A safety scanner looks out of a vehicle's body through a narrow slit. The slit also runs round a corner that has no scanner, where it would only show the inside and let dirt in. That corner needs a dark closure from within.

Datum: the point where the outer faces of side and end would meet.
- The body is 2 mm sheet, with an outer corner radius of 60 mm.
- The slit is 24 mm high. It ends 240 mm along the side and carries on across the whole end.
- Along the end, everything beyond 290 mm must stay open for the scanner at the other corner.
- About 25 mm is free behind the sheet before a swivelling castor.
- It carries no load, but sees knocks, dust and wiping.
- 400 a year, two per vehicle.

The closure has to look like a continuation of the dark slit, so it is a strip of 2 mm dark acrylic. It is laser-cut flat and bent hot over a form, which costs far less than a mould at 400 a year.

The strip lies against the inside of the sheet. Its outer bend radius is 58 mm, the same as the inside of the body's corner, so it seats without a gap round the bend.

It is 48 mm high and overlaps the 24 mm slit by 12 mm above and below. That land takes the bond, and no screw shows outside. Along the side it runs 252 mm from the corner, 12 mm past the slit's end. Along the end it stops at 290 mm, where the open part must begin.

At 2 mm thick it takes little of the space before the castor.

CAD program (build123d, mm):

```python
"""Slit window. Dark blanking strip, bent round the inside of one corner, whose outer faces meet at the origin."""

from build123d import *

LENGTH, WIDTH, CORNER_R = 960, 820, 60
SKIN = 2
END, SIDE = LENGTH / 2, WIDTH / 2
SLIT_H = 24
SLIT_X = 240
WINDOW_GAP, WINDOW_LAP = 240, 12  # a dark strip closes the slit at the two corners that have no scanner


def folded(plane, points, t, r):
    """Section of a sheet whose one face runs through the points, with the metal on its left; r is the inner radius."""
    line = [Vector(p) for p in points]
    ways = [(b - a).normalized() for a, b in zip(line, line[1:])]
    normals = [Vector(-w.Y, w.X) for w in ways]
    mitres = [normals[0], *((a + b) / (1 + a.dot(b)) for a, b in zip(normals, normals[1:])), normals[-1]]
    back = [p + m * t for p, m in zip(line, mitres)]
    with BuildSketch(plane) as sheet:
        with BuildLine():
            Polyline(line + back[::-1], close=True)
        make_face()
        for k in range(1, len(line) - 1):
            outer, inner = (line[k], back[k]) if ways[k - 1].cross(ways[k]).Z > 0 else (back[k], line[k])
            fillet(sheet.vertices().sort_by_distance(inner)[0], r)
            fillet(sheet.vertices().sort_by_distance(outer)[0], r + t)
    return sheet.sketch


run = [(SLIT_X - WINDOW_LAP - END, SKIN), (-SKIN, SKIN), (-SKIN, SIDE - WINDOW_GAP / 2)]
with BuildPart() as window:
    extrude(folded(Plane.XY, run, SKIN, CORNER_R - 2 * SKIN), SLIT_H / 2 + WINDOW_LAP, both=True)

result = window.part
```
